This part hangs a rover's middle wheel, with its motor, under the foot of a swing arm. Sizes are from the middle of the tyre on the axle. The motor's flat top lies 5 mm above the axle in a bracket open at the top, which reaches from 5.5 to 17.5 mm inward. The bracket has M2 holes 13.5 mm inward, 9.6 mm ahead of and behind the axle. The foot's underside is 8 mm above the axle. It is 9 mm thick, centred 29.8 mm inward, and has two tabs 4.5 mm wide and 3 mm long, 6.2 mm each side of the axle. Two M3 posts rise 20.7 mm inward, 10.2 mm each side. The tyre's inner face is 9 mm inward, with an opening 30 mm across. The wheel pushes up with about 11 N at most. Indoors; 4,000 a year.

Between motor and foot there are 3 mm, which a flat plate of 3 mm MDF fills. It also closes the open bracket, so the motor can't lift out. Laser cutting makes the slots and holes in one pass.

The plate should back the motor as near to the wheel as it can. At its full width of 28 mm a corner would stand 16 mm from the axle and meet the tyre, whose opening has a radius of 15. So the full width stops 10 mm inward, 1 mm short of the tyre. A tongue 20 mm wide goes on to 7.5 mm, into the opening, where its corners clear the rubber by 2.2 mm.

The plate bends most along the line of the posts: 11 × 20.7 = 228 N mm on 21.6 mm of wood between and beside the holes. That is about 7 MPa, against some 30 at breaking.

The slots have 0.25 mm of play on the tabs, since the posts hold the joint together.

CAD program (CadQuery, mm):

```python
"""Motor holder. x points outward from the middle of the tyre; z = 0 is the plate's underside, 5 mm above the axle."""

import cadquery as cq

PLATE, THIN, THICK = 4, 3, 9
FIT = 0.25
RUN = 0.1  # gap at each face of a pivot
M2_HOLE = 2.2
M3_HOLE = 3.2
TRACK = 169
EAR_X = -13.5
EAR_Y = 9.6
WINDOW_IN = -10.5
TONGUE_X, TONGUE_L = -7.5, 20
MIDDLE_POSTS = [(-20.7, -10.2), (-20.7, 10.2)]
FOOT_L, FOOT_TAB, FOOT_TAB_Y = 28, 4.5, 6.2
MOUNT_IN = -37
MOUNT_R = 3
BODY_W = 68
ROCKER_X = BODY_W / 2 + PLATE + RUN  # inner faces
BOGIE_X = ROCKER_X + THICK + THIN + RUN


def foot_cuts(plate):
    """Slots for the bogie's tabs and holes for the two posts."""
    return (
        plate.faces(">Z")
        .workplane(origin=(0, 0, 0))
        .pushPoints([(BOGIE_X + THICK / 2 - TRACK / 2, s * FOOT_TAB_Y) for s in (-1, 1)])
        .rect(THICK + FIT, FOOT_TAB + FIT)
        .cutThruAll()
        .pushPoints(MIDDLE_POSTS)
        .hole(M3_HOLE)
    )


holder = (
    cq.Workplane("XY")
    .polyline([
        (MOUNT_IN, -FOOT_L / 2),
        (WINDOW_IN + 0.5, -FOOT_L / 2),
        (WINDOW_IN + 0.5, -TONGUE_L / 2),
        (TONGUE_X, -TONGUE_L / 2),
        (TONGUE_X, TONGUE_L / 2),
        (WINDOW_IN + 0.5, TONGUE_L / 2),
        (WINDOW_IN + 0.5, FOOT_L / 2),
        (MOUNT_IN, FOOT_L / 2),
    ])
    .close()
    .extrude(THIN)
    .edges("|Z and <X")
    .fillet(MOUNT_R)
)
holder = (
    foot_cuts(holder)
    .faces(">Z")
    .workplane(origin=(0, 0, 0))
    .pushPoints([(EAR_X, -EAR_Y), (EAR_X, EAR_Y)])
    .hole(M2_HOLE)
)

result = holder
```
